- Fixed axle for the idler sprocket of a chain that runs out a telescoping boom.
- Datum: the inner face of the outer tube's wall. The wall is aluminium 6061-T6, 2.5 mm thick, with a 12 mm hole.
- The next tube slides past 7.5 mm from that face, and nothing may touch it. Both tubes are extruded: the gap may be 0.5 mm less, and the sliding tube has up to 0.2 mm of play to each side.
- The sprocket has a lined bush of 16 mm bore. Its hub is 5 mm long and its teeth run 3.75 mm from the wall.
- Both strands pull the same way, with up to 1,520 N each.
- It turns at 15 rpm at most, and gets no oil.
- The stub goes in from inside the tube, but a tool reaches it only from outside.
- Damp and dusty.
- 30 a year.

The two strands pull with 3,040 N, and a screw alone shouldn't carry that across a thin wall. So a 12 mm spigot stands in the wall's hole: with its end chamfered, 3,040 / (12 × 2.0) = 127 MPa, which the tube bears. The spigot ends 0.3 mm short of the outside, so a washer there clamps the wall and not the stub.

The pull acts 4.85 mm from the middle of the spigot and tips the stub with 14.7 N m. Its 16 mm shoulder gives an 8 mm lever, so the screw must hold 1.8 kN, easy for an M6. The thread runs right through, and the screw goes in from outside.

The wall is the weak spot. The same 14.7 N m bend it round the shoulder with about 6 × 14,700 / (2π × 8 × 2.5²) = 281 MPa, and it yields at 240. So the washer outside is of steel, 35 mm wide and 3 mm thick. It can only press, so on the side toward the pull the wall still bends round the shoulder. But the stub now braces itself between the shoulder's edge and the washer's far rim, 8 + 17.5 = 25.5 mm apart instead of 16, which leaves the wall about 281 × 16 / 25.5 = 176 MPa. Under so thick a washer an M6 × 10 screw still has 10 − 3 − 0.3 = 6.7 mm of thread in the stub.

The 16 mm journal is 5.4 mm long and leaves the hub 0.4 mm of end play. A 20 mm flange, 1 thick, keeps the sprocket on and stands 1.1 mm clear of the sliding tube, if both tubes are true to size. At the worst that is 1.1 − 0.5 − 0.2 = 0.4 mm. With a journal of 5.7 mm and a flange of 1.2 it would be 0.6 − 0.5 − 0.2 = −0.1 mm, and the flange would rub. The stub is turned from 303, whose smooth, rustproof surface suits a dry bush.

The part in CadQuery (millimetres):

```python
"""Idler stub."""

import cadquery as cq

OUTER_WALL = 2.5
REEVE_STUB_D = 16
REEVE_SPIGOT_D = 12
LEAD = 0.2

# its spigot stands in the tube's wall and takes the pull of both strands; a steel washer outside, 35 x 3, spares the wall
spigot = (
    cq.Workplane("XY")
    .circle((REEVE_SPIGOT_D - 0.02) / 2)
    .extrude(0.3 - OUTER_WALL)
    .faces("<Z").edges().chamfer(LEAD)
)
stub = (
    cq.Workplane("XY")
    .circle(REEVE_STUB_D / 2)
    .extrude(5.4)
    .faces("<Z").edges().chamfer(LEAD)
)
flange = (
    cq.Workplane("XY", origin=(0, 0, 5.4))
    .circle((REEVE_STUB_D + 4) / 2)
    .extrude(1)
    .edges("%CIRCLE").chamfer(LEAD)
)

# Threads at their major diameter
result = stub.union(spigot).union(flange).faces(">Z").workplane().hole(6)
```
